A gloved welder sets the torch's reach with this knob. Six hundred a year, one per machine.

It sits on a vertical steel shaft of 7.94 mm diameter that stands 14 mm above the knob's lower end. The shaft has a 3 mm cross hole, 8 mm above that end. The housing below has its face 1.7 mm under the knob, with a 19 mm bush collar on it that ends 0.2 mm under the knob, and the arm's sleeve spreads out beside it at the same level, so fingers need room above them. Normal effort is under 0.2 N m; a stuck slide may see 1 N m. The knob should be light, because it rides on the torch holder, and it must stand spatter and heat that would mark plastic.

Aluminium stands the spatter and stays light. The fluted head and hollow underside come straight out of an investment casting in A356, which leaves little to machine.

The head is 41 mm across, so a stuck slide at 1 N m asks about 49 N at the rim. Ten shallow flutes, just over 1 mm deep, give a glove some grip. A 16 mm stem lifts the rim 24 mm, which leaves the fingers room above the housing and sleeve. The head is hollowed from below behind its rim.

The thickest metal is where stem and head meet. The casting is therefore fed through the crown right above that place, so that it freezes last at the feed, and the crown is turned afterwards. The 8 mm bore is drilled 15 mm deep, 1 mm more than the shaft needs, and a reamed 3 mm hole takes a cross pin.

The model, in CadQuery:

```python
"""Reach knob."""

from math import asin, cos, sin
import cadquery as cq

TRIM_SHAFT = 8
KNOB_PIN = 8
KNOB_STEM = 16
REACH_KNOB = (41, 24, 12)
KNOB_BEVEL, KNOB_CROWN = 2, 2

d, stem, t = REACH_KNOB
r, hub, brow = d / 2, KNOB_STEM / 2, (d / 2 - KNOB_BEVEL, stem + t - KNOB_CROWN)

# The crown is an arc that lies level at the axis
crown_r = (brow[0] ** 2 + KNOB_CROWN ** 2) / (2 * KNOB_CROWN)
half = asin(brow[0] / crown_r) / 2
crown_mid = (crown_r * sin(half), stem + t - crown_r * (1 - cos(half)))

casting = (
    cq.Workplane("XZ")
    .polyline([
        (0, stem + t), (0, 0), (hub, 0), (hub, stem + 3), (hub + 3, stem + t - 6),
        (r - 6, stem + t - 6), (r - 4.5, stem), (r, stem), (r, brow[1] - KNOB_BEVEL), brow,
    ])
    .threePointArc(crown_mid, (0, stem + t))
    .close()
    .revolve(360, (0, 0, 0), (0, 1, 0))
)

# Fillets every inside corner of the casting
casting = casting.edges(
    cq.selectors.BoxSelector((-1, -1, stem + 2), (1, 1, stem + t - 5))
).fillet(0.8)

grips = (
    cq.Workplane("XY", origin=(0, 0, stem))
    .polarArray(r + 6.8, 18, 360, 10)
    .circle(16 / 2)
    .extrude(t)
)

# The shaft's bore ends in the drill's point
shaft_bore = (
    cq.Workplane("XZ")
    .polyline([(0, 0), (TRIM_SHAFT / 2, 0), (TRIM_SHAFT / 2, 15), (0, 15 + 0.6 * TRIM_SHAFT / 2)])
    .close()
    .revolve(360, (0, 0, 0), (0, 1, 0))
)

pin_bore = (
    cq.Workplane("YZ", origin=(0, 0, KNOB_PIN))
    .circle(3 / 2)
    .extrude(KNOB_STEM / 2, both=True)
)

result = casting.cut(grips).cut(shaft_bore).cut(pin_bore)
```
